- Middle one of three concentric shafts that carry drive through a robot's forearm.
- Datum: the rear face of its driving gear, z = 0, with z toward the wrist.
- Driving gear: z = 0 to 32, splined bore with 32 teeth, module 1, 25°. It must be held from the rear.
- Ball bearing, 35 × 47 × 7, at z = 32 to 39.
- Splined sleeve to the wrist, the same spline, 42 mm outside, from z = 834 to 899. It is fixed to this shaft with retaining compound, and also drives the wrist's own shaft, which begins at z = 868 and slides in it.
- Outer shaft: bore 44 mm. Inner shaft: 20 mm, steadied by a bush 23.7 mm outside at z = 631 to 651.
- 19 N m lasting, 48 N m for seconds; up to 1,660 rpm.
- 3,000 a year.

The neighbours leave a ring between 20 and 44 mm. A tube of 40 × 24 mm fills it with 2 mm to spare on each side, and the 24 mm bore also seats the bush. Drawn 42CrMo4 tube needs turning only at its ends, which saves boring nearly 900 mm.

At the rear, a 34 mm spline carries the gear, and a circlip groove behind it holds the gear. The bearing's journal is ground and ends at a 38 mm shoulder.

At the front, the full 40 mm body ends at z = 834 as a stop for the sleeve. The spline there runs from z = 846 to 866, 2 mm short of the wrist's shaft.

Necks of 29 mm let the hob run out beside both splines, if it is no more than 32 mm across: one of 50 mm needs 15 mm at the front, where the neck has 12, and would cut into the sleeve's stop. The necks are the weakest sections, yet 48 N m stresses them to only 48,000 / 2,540 = 19 MPa. Stiffness and the room set the size, not strength.

The model, in build123d:

```python
"""J5 shaft. The gear's rear face, z = 0 in the brief, is at z = 189 here."""

import math
from typing import NamedTuple
from build123d import *

class Seat(NamedTuple):
    """A machined round face or bore; boss is the diameter left standing, lead the chamfer of a fit."""
    way: str
    d: float
    floor: float
    top: float
    at: tuple = (0, 0)
    boss: float = 0
    lead: float = 0


class Flat(NamedTuple):
    """A machined oblong face."""
    way: str
    size: tuple
    floor: float
    top: float
    at: tuple = (0, 0)


class Holes(NamedTuple):
    """A pattern of holes; tapped if it has a pitch; sunk is a counterbore's diameter and height over top; twist, if a 118 degree drill ends it; flat, for a spot face."""
    way: str
    d: float
    top: float
    depth: float
    points: list
    pitch: float = 0
    sunk: tuple = ()
    reamed: bool = False
    twist: bool = False
    flat: bool = False


class Round(NamedTuple):
    """A turned piece along z: from start, steps of (diameter, where it ends), outside and inside."""
    start: float
    outer: list
    inner: list = []


class Teeth(NamedTuple):
    module: float
    count: int
    start: float = 0
    end: float = 0
    angle: float = 20
    backlash: float = 0.04  # off each gear's teeth


def polar(radius, angle, at=(0, 0)):
    return at[0] + radius * math.cos(math.radians(angle)), at[1] + radius * math.sin(math.radians(angle))


def oblong(u0, u1, v0, v1, radius=0):
    return [(u0, v0, radius), (u1, v0, radius), (u1, v1, radius), (u0, v1, radius)]


def spline(count, start=0, end=0):
    return Teeth(1, count, start, end, 25, SPLINE_PLAY / 2)


EDGE, DRILL_POINT, TWIST_POINT = 0.5, 0.18, 0.3  # chamfer on turned edges; the cone of a carbide and of a twist drill, in diameters
TIGHT = 0.01
SPLINE_PLAY = 0.02
J5_SHAFT = Round(185, [(34, 187.4), (32.3, 189), (34, 206), (29, 221), (35 + TIGHT, 228), (38, 232), (40, 1023), (29, 1035), (34, 1055)], [(24, 1055)])
J5_SHAFT_TEETH = [spline(32, 185, 206), spline(32, 1035, 1055)]


def sense(way):
    return 1 if way[0] == "+" else -1


def spot(axis, level, at=(0, 0)):
    return {"X": (level, at[0], at[1]), "Y": (at[0], level, at[1]), "Z": (at[0], at[1], level)}[axis[-1]]


def on(way, level=0, at=(0, 0), turn=0):
    """The place whose z points that way."""
    return Location(Plane(spot(way, level, at), spot(way, 0, (1, 0)), spot(way, sense(way)))) * Rot(0, 0, turn)


def corners(points):
    """For each corner (u, v) or (u, v, radius): the point itself, or the start, middle and end of its arc."""
    result = []
    for before, here, after in zip(points[-1:] + points[:-1], points, points[1:] + points[:1]):
        p, radius = Vector(here[:2]), here[2] if len(here) > 2 else 0
        a, b = (Vector(before[:2]) - p).normalized(), (Vector(after[:2]) - p).normalized()
        half = math.acos(max(-1, min(1, a.dot(b)))) / 2
        arc = [p + a * radius / math.tan(half), p + (a + b).normalized() * radius * (1 / math.sin(half) - 1), p + b * radius / math.tan(half)] if radius else [p]
        result.append([(q.X, q.Y) for q in arc])
    return result


def outline(points, axis="Z", level=0):
    """A face through corners, square to the axis."""
    rounded, edges = [[spot(axis, level, p) for p in corner] for corner in corners(list(points))], []
    for corner, following in zip(rounded, rounded[1:] + rounded[:1]):
        if len(corner) == 3:
            edges.append(Edge.make_three_point_arc(*corner))
        edges.append(Edge.make_line(corner[-1], following[0]))
    return Face(Wire(edges))


def prism(points, axis, start, end):
    return Solid.extrude(outline(points, axis, start), Vector(spot(axis, end - start)))


def spun(profile, axis="Z", at=(0, 0)):
    """A profile of (radius, level) corners, revolved."""
    return on("+" + axis, 0, at) * Solid.revolve(outline(profile, "Y"), 360, Axis.Z)


def cut(*solids):
    add(list(solids), mode=Mode.SUBTRACT)


def tap_drill(holes):
    """Diameter and depth of the drill for these holes."""
    if holes.pitch:
        return round(holes.d - holes.pitch + 0.01, 1), holes.depth + 2.5 * holes.pitch
    if holes.reamed:
        return round(holes.d) - (0.2 if holes.d <= 13 else 0.5), holes.depth + 1.5
    return holes.d, holes.depth


def cutters(feature):
    """The solids that a machined feature takes away."""
    if isinstance(feature, Holes):
        (d, depth), r = tap_drill(feature), feature.d / 2
        mouth = [(0, feature.sunk[1] + 1), (feature.sunk[0] / 2, feature.sunk[1] + 1), (feature.sunk[0] / 2, 0), (r, 0)] if feature.sunk else [(0, 2), (r, 2)]
        core = [(d / 2, -feature.depth), (d / 2, -depth)] if d != feature.d else []
        hole = spun(mouth + [(r, -feature.depth)] + core + [(0, -depth - (TWIST_POINT if feature.twist else DRILL_POINT) * d * (d <= 25 and not feature.flat))])
        return [on(feature.way, feature.top, at) * hole for at in feature.points]
    place, height = on(feature.way, feature.floor, feature.at), abs(feature.top - feature.floor)
    if isinstance(feature, Flat):
        u, v = feature.size[0] / 2, feature.size[1] / 2
        return [place * prism(oblong(-u, u, -v, v, 25), "Z", 0, height)]
    r, core, lead = feature.d / 2, feature.boss / 2, feature.lead
    mouth = [(r, height), (core, height)]
    if lead:
        mouth = [(r, height), (core - lead, height), (core, height - lead)] if core else [(r, height - lead), (r + lead, height), (0, height)]
    return [place * spun([(core, 0), (r, 0), *mouth])]


def machine(*features):
    for kinds in ((Seat, Flat), (Holes,)):
        if tools := [tool for feature in features if isinstance(feature, kinds) for tool in cutters(feature)]:
            cut(*tools)


def contour(start, steps, side):
    """The (radius, z) corners of turned steps, outside (side 1) or inside (-1), with their free edges chamfered."""
    points = []
    for k, (d, end) in enumerate(steps):
        before, after = (side * (d - steps[n][0]) / 2 if 0 <= n < len(steps) else d for n in (k - 1, k + 1))
        first, last = (EDGE * (d > 10 and rise > 1.5) for rise in (before, after))
        points += [(d / 2 - side * first, start)] * bool(first) + [(d / 2, start + first), (d / 2, end - last)] + [(d / 2 - side * last, end)] * bool(last)
        start = end
    return points


def turn(piece):
    inside = contour(piece.start, piece.inner or [(0, piece.outer[-1][1])], -1)
    revolve(outline(contour(piece.start, piece.outer, 1) + inside[::-1], "Y"), Axis.Z)


def half_tooth(teeth, radius):
    """Half the angle that an involute tooth takes up at this radius."""
    pitch = teeth.module * teeth.count / 2
    pressure, here = math.radians(teeth.angle), math.acos(min(1, pitch * math.cos(math.radians(teeth.angle)) / radius))
    return math.degrees((math.pi * teeth.module / 2 - teeth.backlash) / (2 * pitch) + math.tan(pressure) - pressure - math.tan(here) + here)


def gear_face(teeth):
    pitch = teeth.module * teeth.count / 2
    root, tip, edges = pitch - 1.25 * teeth.module, pitch + 1.05 * teeth.module, []
    foot = max(root, pitch * math.cos(math.radians(teeth.angle)))

    def point(radius, k, side):
        return (*polar(radius, 360 * k / teeth.count + side * half_tooth(teeth, radius)), teeth.start)

    for k in range(teeth.count):
        for side in (-1, 1):
            edges.append(Edge.make_three_point_arc(*(point(r, k, side) for r in (foot, 0.55 * foot + 0.45 * tip, tip))))
            edges += [Edge.make_line(point(root, k, side), point(foot, k, side))] if foot > root else []
        edges += [Edge.make_line(point(tip, k, -1), point(tip, k, 1)), Edge.make_line(point(root, k, 1), point(root, k + 1, -1))]
    return Face(Wire.combine(edges)[0])


def hob(*toothings):
    for teeth in toothings:
        rim = Wire.make_circle(teeth.module * (teeth.count / 2 + 1.2), Plane.XY.offset(teeth.start))
        extrude(Face(rim, [gear_face(teeth).outer_wire()]), teeth.end - teeth.start, dir=(0, 0, 1), mode=Mode.SUBTRACT)


def spline_hole(count):
    """The broach's outline for a splined hub."""
    gaps, radii = spline(count)._replace(backlash=-SPLINE_PLAY / 2), [count / 2 + rise for rise in (-1.1, -0.65, -0.35, 0, 0.35, 0.7, 1.05)]
    return [polar(r, 360 * k / count + side * half_tooth(gaps, r)) for k in range(count) for side in (-1, 1) for r in radii[::-side]]


def broach(piece, count):
    cut(prism(spline_hole(count), "Z", piece.start, piece.outer[-1][1]))


def turned(blank, *toothings, splined=0, holes=()):
    with BuildPart() as piece:
        turn(blank)
        hob(*toothings)
        if splined:
            broach(blank, splined)
        machine(*holes)
    return piece.part


result = turned(J5_SHAFT, *J5_SHAFT_TEETH)
```
